- A 600 W mains vacuum motor empties a robot's dust bin into a bag, inside a household docking station. This part quiets the motor and guides its exhaust out through a filter.
- Datum: the motor's inlet face and axis. The fan housing is 104 across up to 34 mm; behind it the motor is 66 across and ends at 96. Air leaves backward, round the motor.
- The motor's four lugs end at 4 mm. Their 3.5 mm screws sit at (−42, ±44) and (30, ±53), and may hold this part too.
- The exhaust filter is a foam pad, 76 × 76 × 6.
- The leads leave the motor sideways toward −x, 90 mm from the inlet.
- The station's rear wall, with its own grille, stands at 106.6 mm. The grille has ten slots of 84 × 3.5 mm along x, at 7 mm pitch, centred on the motor's axis.
- Warm air, beside live parts.
- 50,000 a year.

Because it surrounds a mains motor, I choose flame-retardant ABS V0. The shape is a plain cup, moulded along its axis with 0.5 degree of draft.

The bore starts at 106.4 mm, which leaves about 1 mm round the fan housing, and the wall is 2.8 mm. The cup runs from the lugs at 4 mm to 105.8 mm, just short of the rear wall. Its end plate lies 7 mm behind the motor, so the 6 mm filter fits between them.

Ten slots of 70 × 3.5 mm in the end plate give about 2,400 mm² of outlet. About 1,700 mm² of that lies behind the motor's 66 mm end, where air comes only through the 1 mm gap before the filter and sideways through the foam; some 700 mm² opens straight to the space round the motor. All the slots lie behind the filter pad, in line with those of the rear wall.

Four ears, 2.5 mm thick, rest on the motor's lugs and share its screws, so the shroud adds no fastener. A notch 8 mm wide, open at the rear edge, lets the leads out. The cup slides on from behind after the motor is in place. The notch is closed toward the mouth, so the leads' free ends are fed out through it first.

Two seals send the exhaust through the filter. Without them, the gap round the fan housing would leave about 300 mm² open toward the mouth, and the notch about 150 mm². The first is a strip of soft closed-cell foam, 2 mm thick and 5 mm wide, glued round the fan housing 10 to 15 mm from the inlet before the cup goes on. The cup squeezes it to about 1.1 mm. The strip stands 108 mm across, so the cup's mouth flares to 108.8 mm and rides over it; a plain mouth of 106.4 mm would catch it and could peel it off. The strip is narrow, so that the cup still slides on by hand.

The second is a plug of silicone rubber, 8.4 mm wide, 21 mm long and 6 mm deep, which fills the notch. Its hole for the leads lies 5 mm from its front end and is slit open to that end, so the plug is pushed in over the leads from the rear, once the cup is screwed down. It grips the notch's sides, and the station's rear wall keeps it from backing out. Foam and rubber are flame-retardant grades, as the cup is.

The part in CadQuery (millimetres):

```python
"""Fan shroud. A silencer round the dust fan, held by the fan's screws.."""

import math
import cadquery as cq

STEEP = 0.5  # degrees: on deep walls
CLEAR = {2.2: 2.5, 2.9: 3.2, 3.5: 3.9}
DUST_FAN_D = 104
DUST_FAN_EARS, SHROUD_L = [(-42, 44), (-42, -44), (30, 53), (30, -53)], 103

r, mouth, end = DUST_FAN_D / 2 + 1.2, 4, SHROUD_L

p = cq.Workplane("ZX", origin=(0, mouth, 0)).circle(r + 2.8).extrude(end + 2.8 - mouth, taper=STEEP)

for x, z in DUST_FAN_EARS:
    ear = (
        cq.Workplane("XZ", origin=(0, mouth, 0))
        .center(0.9 * x, 0.9 * z)
        .slot2D(0.2 * math.hypot(x, z) + 10, 10, math.degrees(math.atan2(z, x)))
        .extrude(-2.5)
    )
    p = p.union(ear)

p = p.cut(cq.Workplane("ZX", origin=(0, mouth, 0)).circle(r).extrude(end - mouth, taper=STEEP))

# leads it over the foam strip round the fan housing
p = p.cut(cq.Workplane("ZX", origin=(0, mouth, 0)).circle(r + 1.2).extrude(3, taper=30))

grille = cq.Workplane("XZ", origin=(0, end, 0)).rarray(1, 7, 1, 10).slot2D(70, 3.5).extrude(-2.8)
p = p.cut(grille)

# for the motor's leads, and the rubber plug round them
leads = cq.Workplane("XZ", origin=(0, end + 2.8, 0)).center(-r, 0).rect(8, 8).extrude(2.8 + 18, taper=STEEP)
p = p.cut(leads)

screws = cq.Workplane("XZ", origin=(0, mouth, 0)).pushPoints(DUST_FAN_EARS).circle(CLEAR[3.5] / 2).extrude(-2.5)
p = p.cut(screws)

result = p
```
